Needed: 600 pulleys a year for the shaft of a slow vacuum pump. It should run at about 490 rpm from a 1420 rpm motor, whose pulley has a 90 mm pitch diameter. Two A-section V-belts run 15 mm apart and carry 1.5 kW; an even turn is welcome, as the load pulses twice a revolution.

Measure from the shaft's shoulder outward. The seat is 28 mm in diameter and 60 mm long. Its key is 8 x 7 x 50 mm, with its middle 30 mm out, and stands 3 mm above the shaft. The belts' middle plane lies 22 mm out.

A guard leaves a radius of 138 mm, and its face is 97 mm out. On the inner side, screw heads reach to 3 mm short of the shoulder's plane, at 34 mm radius and beyond. The air is oily and at room temperature.

The speeds ask for 90 x 1420/490 = 261 mm; I take 260 mm pitch diameter. With the belts' depth the rim is 265.5 mm across, which leaves 5 mm to the guard.

A solid disc of that size, 35 mm wide, would weigh about 14 kg. I cast it in grey iron with six oval spokes and keep the weight in the rim, where it smooths the turn. About 8 mm of iron remains under the grooves. These have 38° flanks, for the belts' mild bend.

Torque is 1500 / (2π x 8.2) = 29 N m. Shared by six spokes, it bends their 22 x 14 mm roots with about 5 MPa.

The hub fills the 60 mm seat. Its outer end is turned to 52 mm first, as a grip, so that bore and grooves can be cut in one chucking and run true. An M8 set screw bears on the key.

The model, in build123d:

```python
"""Pump pulley. The origin is on the shaft's axis in the belts' middle plane; z runs inward, and the shaft's shoulder is at z = 22."""

import math
from build123d import *

KEY_W = 8
KEY_ROOM = 3.3
DRAFT, CAST_STOCK = 1, 3
NOSE_D = 28
PUMP_PITCH_D = 260
MOTOR_PITCH_D = 90
BELT_PITCH_W = 11
BELT_OVER = 2.75
GROOVE_ANGLE = {PUMP_PITCH_D: 38, MOTOR_PITCH_D: 34}  # what the belt's flanks close to in the bend
GROOVE_UNDER, GROOVE_STEP, RIM_W = 8.7, 15, 35
PULLEY_HUB_D, PULLEY_HUB_IN, PULLEY_HUB_OUT = 58, 22, 38
PULLEY_GRIP_D, PULLEY_SCREW = 52, -29
SPOKES, SPOKE_BLEND, RIM_UNDER = 6, 3, 17
SPOKE_ROOT, SPOKE_TIP = (22, 14), (17, 11)  # width and thickness
UP, UNDER = (Align.CENTER, Align.CENTER, Align.MIN), (Align.CENTER, Align.CENTER, Align.MAX)


def outline(points, plane=Plane.XY):
    """A closed outline; a third number rounds that corner."""
    with BuildSketch(plane) as sketch:
        with BuildLine():
            Polyline(*[p[:2] for p in points], close=True)
        make_face()
        for u, v, r in (p for p in points if len(p) == 3):
            fillet(sketch.vertices().sort_by_distance((u, v, 0))[0], r)
    return sketch.sketch


def half_section(*points):
    """(radius, z) corners of a turned piece."""
    return outline(points, Plane.XZ)


def drill(plane, places, d, depth):
    """Holes into the face at plane; a negative depth goes in from underneath."""
    with Locations(plane), Locations(*places):
        Cylinder(d / 2, abs(depth), align=UNDER if depth > 0 else UP, mode=Mode.SUBTRACT)


def lead_in(d, mouth, way, size=0.5):
    """Corners of a bore's chamfered mouth, from the face inward."""
    return [(d / 2 + size, mouth), (d / 2, mouth + way * size)]


def lean(height):
    """What draft takes off a cast wall of that height."""
    return height * math.tan(math.radians(DRAFT))


def keyway(d):
    with BuildSketch() as sketch:
        Rectangle(KEY_W, d / 2 + KEY_ROOM, align=(Align.CENTER, Align.MIN))
    return sketch.sketch


def vee(pitch_d, z, under, over, angle):
    """The section of an A belt or its groove, from under the pitch line to over it."""
    half = lambda h: BELT_PITCH_W / 2 + h * math.tan(math.radians(angle / 2))
    r = pitch_d / 2
    return [(r - under, z - half(-under)), (r + over, z - half(over)), (r + over, z + half(over)), (r - under, z + half(-under))]


def belt_grooves(pitch_d):
    return [vee(pitch_d, side * GROOVE_STEP / 2, GROOVE_UNDER, BELT_OVER + 1, GROOVE_ANGLE[pitch_d]) for side in (1, -1)]


def hub_side(z):
    """A corner on the pump pulley's hub, which has draft both ways from the spokes."""
    return (PULLEY_HUB_D / 2 - lean(abs(z)), z)


def make_pulley_casting():  # oval spokes, blended into hub and rim
    r, inner, w = PUMP_PITCH_D / 2 + BELT_OVER + CAST_STOCK, PUMP_PITCH_D / 2 - RIM_UNDER, RIM_W / 2 + CAST_STOCK
    hub, slope = PULLEY_HUB_D / 2, lean(w)
    with BuildPart(mode=Mode.PRIVATE) as spoke:
        for at, wide, thick in ((hub - 2 * SPOKE_BLEND, *SPOKE_ROOT), (inner + SPOKE_BLEND, *SPOKE_TIP)):
            with BuildSketch(Plane.YZ.offset(at)):
                Ellipse(wide / 2, thick / 2)
        loft()
    with BuildPart() as casting:
        revolve(half_section((inner - 3 * slope, -w), (r + slope, -w), (r - slope, w), (inner + 3 * slope, w)), Axis.Z)
        revolve(half_section((0, -w), (hub + slope, -w), (hub - slope, w), (0, w)), Axis.Z)
        with PolarLocations(0, SPOKES, 180 / SPOKES):
            add(spoke.part)
        fillet(casting.edges(Select.NEW).filter_by(GeomType.BSPLINE), SPOKE_BLEND)
        split(bisect_by=Plane.XY)
        mirror(about=Plane.XY)
        for end in (PULLEY_HUB_IN + CAST_STOCK, -PULLEY_HUB_OUT - CAST_STOCK):
            revolve(half_section((0, math.copysign(w, end)), hub_side(math.copysign(w, end)), hub_side(end), (0, end)), Axis.Z)
    return casting.part


r, hub, w, grip, out = PUMP_PITCH_D / 2 + BELT_OVER, PULLEY_HUB_D / 2, RIM_W / 2, PULLEY_GRIP_D / 2, -PULLEY_HUB_OUT
with BuildPart() as pulley:
    add(make_pulley_casting())
    revolve(half_section((grip - 1, out), (grip, out + 1), (grip, -w), (r - 0.5, -w), (r, 0.5 - w), (r, w - 0.5), (r - 0.5, w), (hub, w), (hub, PULLEY_HUB_IN),
                         *lead_in(NOSE_D, PULLEY_HUB_IN, -1, 0.2), *lead_in(NOSE_D, out, 1)[::-1]), Axis.Z, mode=Mode.INTERSECT)
    for groove in belt_grooves(PUMP_PITCH_D):
        revolve(half_section(*groove), Axis.Z, mode=Mode.SUBTRACT)
    extrude(keyway(NOSE_D), PULLEY_HUB_OUT, both=True, mode=Mode.SUBTRACT)
    drill(Plane.XZ, [(0, PULLEY_SCREW)], 8, hub)

result = pulley.part
```
